A sideboard shelf is an 18 mm MDF board, 848 mm long and 436 mm wide, that would sag under crockery; this piece stiffens one long edge, and an equal one the other. The shelf rests at its ends on pins and carries 390 N, spread, with at most 3 mm of sag after years of load. The finished shelf is 460 mm deep. Measured from its front edge, the pins' supports under the board start 26.6 mm in. The upper face must be flush for sliding trays. Two shelves with two such pieces each make 1,200 a year.

By itself the board sags 4.9 mm at once under 390 N, so the edge pieces must carry most of the load. Beech is about four times as stiff as MDF, and height counts most, so I use a 20 by 40 mm section on edge. With one on each side, the shelf bends 0.7 mm at once and about 2.2 mm after creep, taken as three times.

A rebate 8 mm wide and 18 mm deep takes the board's edge. It leaves 12 mm of beech in front, flush on top, and a ledge under the board, so glue holds on two faces. At the ends, where the pins carry the board, the lip hangs on it by this glue. The 20 mm width stays 6.6 mm clear of the pins' supports, and the 22 mm below the board hides them. The lip is planed stock with one straight rebate, cut to 848 mm and painted with the shelf.

CAD program (FreeCAD, mm):

```python
"""Shelf lip."""

import FreeCAD as App
import Part
from FreeCAD import Vector

WIDTH = 1829
FRAME = 50
BOARD = 18
DIVIDER_T = 25
SHELF_PLAY = 2
SHELF_LIP = (20, 40)
SHELF_REBATE = 8
OPEN_W = WIDTH - 2 * FRAME
SHELF_L = (OPEN_W - DIVIDER_T) / 2 - 2 * SHELF_PLAY

profile = [
    (0, 0),
    (0, -SHELF_LIP[1]),
    (SHELF_LIP[0], -SHELF_LIP[1]),
    (SHELF_LIP[0], -BOARD),
    (SHELF_LIP[0] - SHELF_REBATE, -BOARD),
    (SHELF_LIP[0] - SHELF_REBATE, 0),
    (0, 0),
]
wire = Part.makePolygon([Vector(-SHELF_L / 2, y, z) for y, z in profile])
lip = Part.Face(wire).extrude(Vector(SHELF_L, 0, 0))

result = lip
Part.show(result)
```
